The middle member of a server slide ends in cut sheet edges, where the inner member runs in and out. This piece covers that mouth and steadies the inner member ahead of the balls. It carries no weight in normal use.

Lengths run in from the mouth's edge, heights from the member's rib, widths from the middle.

- Ball grooves of 1.28 mm radius at ±10.9 mm, 1.6 mm up; the balls are 2.5 mm.
- A hole 7 mm wide in the rib, from 6 to 11 mm in.
- The ball cage comes to 26 mm in. Fins stand from 18 mm in, 3 to 4 mm either side.
- The inner member passes through, 10.3 mm either side, from 0.4 mm below the rib upward. Parts in its middle come down to 1.2 mm up. With the slide shut, one of them, a finger tab, begins 5 mm in and 1.6 mm up.
- The member's folded edges are 4.7 mm up; the chassis passes just above. Its 1 mm sheet reaches 15.1 mm either side and 2.1 mm below the rib. Above the grooves, the folds leave 11.7 mm free either side.
- It goes in from the front, once the three members are together, without fasteners. 200,000 a year.

Sliding contact with steel and a snap fit both point to acetal, and the volume to an injection mould.

A 3 mm thick face covers the sheet edges. Its opening is 10.5 mm either side, which gives the inner member 0.2 mm of play, and its top is level with the folded edges.

Two round arms reach 24 mm in along the ball grooves and stop 2 mm short of the cage. They are 2.3 mm thick against the balls' 2.5 mm. The balls therefore carry the inner member, and the arms only catch it if it tips.

A tongue 6 mm wide and 1 mm thick lies on the rib, under the passing parts. Its barb is 0.6 mm deep with a 2 mm ramp, so it rides over the sheet and drops into the hole. The steep side then stands 0.1 mm behind the hole's front edge and stops the guide from being drawn out. The tongue ends 9 mm in, well before the fins.

To ride over the sheet, the barb must rise 0.55 mm, which lifts the tongue's end by about 0.9 mm, to 2 mm up. With the slide shut, that end would strike the finger tab. The guide must therefore go in with the inner member drawn 100 to 400 mm out of the middle one, where nothing hangs over the mouth.

CAD program (CadQuery, mm):

```python
"""Mouth guide. x runs across, y into the member, z up from its rib; the mouth's edge is at y = 71, the rib's face at z = 3.8."""

import cadquery as cq

BALL = 2.5
BALL_Z = 5.4
INNER_ROW = 10.9
MIDDLE_RIB = 3.8
MIDDLE_Y = (71, 764)


def mirrored(half):
    return [(-a, *rest) for a, *rest in reversed(half)] + half


FOLD_TOP = 8.5
BARB_Y = 77
GUIDE_Y, GUIDE_MOUTH, GUIDE_FLOOR = (68, MIDDLE_Y[0], 95), 10.5, MIDDLE_RIB + 1.05
GUIDE_FACE = mirrored([(5.7, 2.8, 0.5), (7.2, 1.7, 0.5), (15.3, 1.7, 1.5), (15.3, FOLD_TOP, 1), (GUIDE_MOUTH, FOLD_TOP, 0),
                       (GUIDE_MOUTH, 3.15, 0.3), (7.8, 3.15, 0.5), (5.8, GUIDE_FLOOR, 0.5)])


def along(y0):
    """A workplane for a cross-section (x, z); a negative extrusion runs along the rail."""
    return cq.Workplane("XZ", origin=(0, y0, 0))


front, back, end = GUIDE_Y
guide = along(front).polyline([(x, z) for x, z, r in GUIDE_FACE]).close().extrude(front - back)
for x, z, r in GUIDE_FACE:
    if r:
        corner = cq.selectors.NearestToPointSelector((x, (front + back) / 2, z))
        guide = guide.edges("|Y").edges(corner).fillet(r)

arms = (
    along(back)
    .pushPoints([(-INNER_ROW, BALL_Z), (INNER_ROW, BALL_Z)])
    .circle(BALL / 2 - 0.1)
    .extrude(back - end)
)
webs = (
    along(back)
    .pushPoints([(side * (GUIDE_MOUTH + 0.5), (BALL_Z + FOLD_TOP) / 2) for side in (-1, 1)])
    .rect(1, FOLD_TOP - BALL_Z)
    .extrude(back - end)
)

under = MIDDLE_RIB + 0.05
barb = [(back, GUIDE_FLOOR), (back, under), (BARB_Y + 0.1, under), (BARB_Y + 0.1, under - 0.6), (BARB_Y + 1, under - 0.6), (BARB_Y + 3, under), (BARB_Y + 3, GUIDE_FLOOR)]
tongue = cq.Workplane("YZ").polyline(barb).close().extrude(6 / 2, both=True)

result = guide.union(arms.union(webs)).union(tongue)
```
